- Job: the crossbar of a moving bridge; a carriage with a turntable rolls along it, close under a landing deck.
- Datum: midway between the bridge's two rails, on the beam's axis. x right, z up.
- End plates: flat tops at z = −10, M5 screws coming up at x = ±192 and ±213. The rails are at x = ±233.
- Carriage: four V-wheels, 23.9 mm across, axles vertical, 20 mm before and behind the axis; outermost axles reach x = ±195.
- Belt, 6 mm wide: its lower strand runs between z = 5.5 and 6.2. It turns round an 18 mm idler at x = −243 and a 16 mm pulley at x = 265, both on the beam's line.
- The idler's brackets bolt to both sides at x = −224, M5.
- Two limit magnets, 3 x 2 mm, flush with z = 10: at x = 129.5, 7.4 behind the axis, and x = −75.5, 7.4 before it.
- Load: 14 N anywhere; sag under 0.1 mm.
- 5 a year.

Wheels on both sides, a belt sunk into the top and screws from below call for grooves on four faces, so the beam is 20 x 20 V-slot profile in 6063-T6, sawn.

It is 477 mm long, from x = −231 to 246. The left end stops 3 mm short of the idler's flange, the right end 11 mm short of the pulley. M5 nuts in the slots take the end plates and the idler's brackets, so no cross holes weaken it.

The belt's lower strand runs about 4 mm down in the top slot, which is 6.25 mm deep.

14 N in the middle of 466 mm gives 14 x 466³ / (48 x 69,000 x 6,800) = 0.06 mm.

The magnets can't lie in the slot, where the belt runs. Two pockets, 3.1 mm wide and 2 mm deep, are drilled in the solid strip between the slot's inner wall, 5.5 mm from the axis, and the edge. The beam is anodised black.

CAD program (CadQuery, mm):

```python
"""Beam. The origin is on its axis at the left end, x = -231 in the brief; here z runs right along the beam, x up and y to the front."""

import cadquery as cq

SIDES = (1, -1)
m5_core = 4.2
profile, profile_r = 20, 1.5
slot_mouth, slot_w, slot_lip, slot_inside, slot_wall, slot_depth = 9.2, 6.2, 1.8, 11, 3.45, 6.25
half = profile / 2
tell_d = 3
tell_h = 2
frame_w = 400
cross_rail_l = frame_w - 2 * profile
beam_left = -231
beam_right = 246
x_sensor_x = 27
x_sensor_y = 7.4
x_sensors = {s: (x_sensor_x, s * x_sensor_y) for s in SIDES}
disc_d = 155
limit_x = (cross_rail_l - disc_d) / 2


def slot_corners():
    face = [(half, -slot_mouth / 2), (half - (slot_mouth - slot_w) / 2, -slot_w / 2), (half - slot_lip, -slot_w / 2), (half - slot_lip, -slot_inside / 2),
            (half - slot_wall, -slot_inside / 2), (half - slot_depth, -slot_inside / 2 + slot_depth - slot_wall)]
    return face + [(u, -v) for u, v in face[::-1]]


def profile_bar(length):
    bar = (
        cq.Workplane("XY")
        .rect(profile, profile)
        .extrude(length)
        .edges("|Z")
        .fillet(profile_r)
        .faces(">Z")
        .workplane()
        .hole(m5_core)
    )
    slot = cq.Workplane("XY").polyline(slot_corners()).close().extrude(length)
    for i in range(4):
        bar = bar.cut(slot.rotate((0, 0, 0), (0, 0, 1), 90 * i))
    return bar


beam_magnets = [(-y, s * limit_x + x - beam_left) for s, (x, y) in x_sensors.items()]

# a magnet for each limit switch
magnet_holes = (
    cq.Workplane("YZ", origin=(half, 0, 0))
    .pushPoints(beam_magnets)
    .circle((tell_d + 0.1) / 2)
    .extrude(-tell_h)
)

result = profile_bar(beam_right - beam_left).cut(magnet_holes)
```
